The core carries the magnetic field through the rotor of a four-pole, 50 Hz induction motor, and is also the mould in which the rotor's aluminium cage is cast.

- Stator: 50 mm bore, 24 slots, 60 mm long. The air gap must be 0.25 to 0.35 mm.
- Shaft: 12.025 mm across, on which the core is shrunk.
- Cage: cast in the silicon alloy A380, with 18 bars of about 28 mm² each, joined at both ends of the core by rings of 48 mm outside and 24 mm inside diameter. Every bar must end within the rings.
- The metal between the bars should carry the field evenly, with no narrow place.
- The motor must start a loaded belt from any position, without sticking or humming.
- Speed up to 1,500 rpm, torque 0.77 Nm, in oil.
- 20,000 a year.

A field that changes in the iron heats solid steel, so the core is a stack of stamped 0.5 mm electrical sheets. They interlock in the press and need no welding. Bore and outside are ground afterwards; at 49.4 mm across the gap is 0.3 mm.

The bar openings are pear-shaped, 4 mm wide near the outside and about 1.1 mm at the foot. With this taper the steel tooth between two bars stays 3.6 mm wide all the way in, so no place saturates first. The openings lie between radii of 13 and 23.9 mm, inside the end rings.

A bridge of 0.8 mm closes each opening toward the air gap. It keeps the molten aluminium in, and is more than one and a half sheets thick, so it stamps cleanly.

Each sheet is turned a little against the last, by 15° over the stack. That is one stator slot, so no bar faces a slot along its whole length and the rotor doesn't lock in place.

The model, in CadQuery:

```python
"""Rotor core."""

from math import cos, pi, radians, sin
import cadquery as cq

STATOR_BORE = 50
STACK = 60
AIR_GAP = 0.3
BARS = 18
BAR_D = 4
BAR_AT = 21.9
BAR_FOOT = 13.5
SKEW = 15
SHAFT_D = 12
ROTOR_D = STATOR_BORE - 2 * AIR_GAP


def polar(radius, angle):
    return radius * cos(radians(angle)), radius * sin(radians(angle))


def mirrored(point):
    return point[0], -point[1]


def cage_bars():
    """The rotor's pear-shaped bars, skewed by one stator slot. They are sized for the silicon alloy, whose resistance starts a loaded belt: 10% slip at full load."""
    side, foot_r = 90 + 180 / BARS, BAR_D / 2 - (BAR_AT - BAR_FOOT) * sin(pi / BARS)
    top, foot = [(at + polar(r, side)[0], polar(r, side)[1]) for at, r in ((BAR_AT, BAR_D / 2), (BAR_FOOT, foot_r))]
    twisted = (
        cq.Workplane("XY", origin=(0, 0, -STACK / 2))
        .moveTo(*top)
        .threePointArc((BAR_AT + BAR_D / 2, 0), mirrored(top))
        .lineTo(*mirrored(foot))
        .threePointArc((BAR_FOOT - foot_r, 0), foot)
        .close()
        .twistExtrude(STACK, SKEW)
    )
    return [twisted.rotate((0, 0, 0), (0, 0, 1), k * 360 / BARS) for k in range(BARS)]


stock = 0

core = (
    cq.Workplane("XY")
    .circle(ROTOR_D / 2 + stock)
    .circle(SHAFT_D / 2 - stock)
    .extrude(STACK / 2, both=True)
)
for bar in cage_bars():
    core = core.cut(bar)

result = core
```
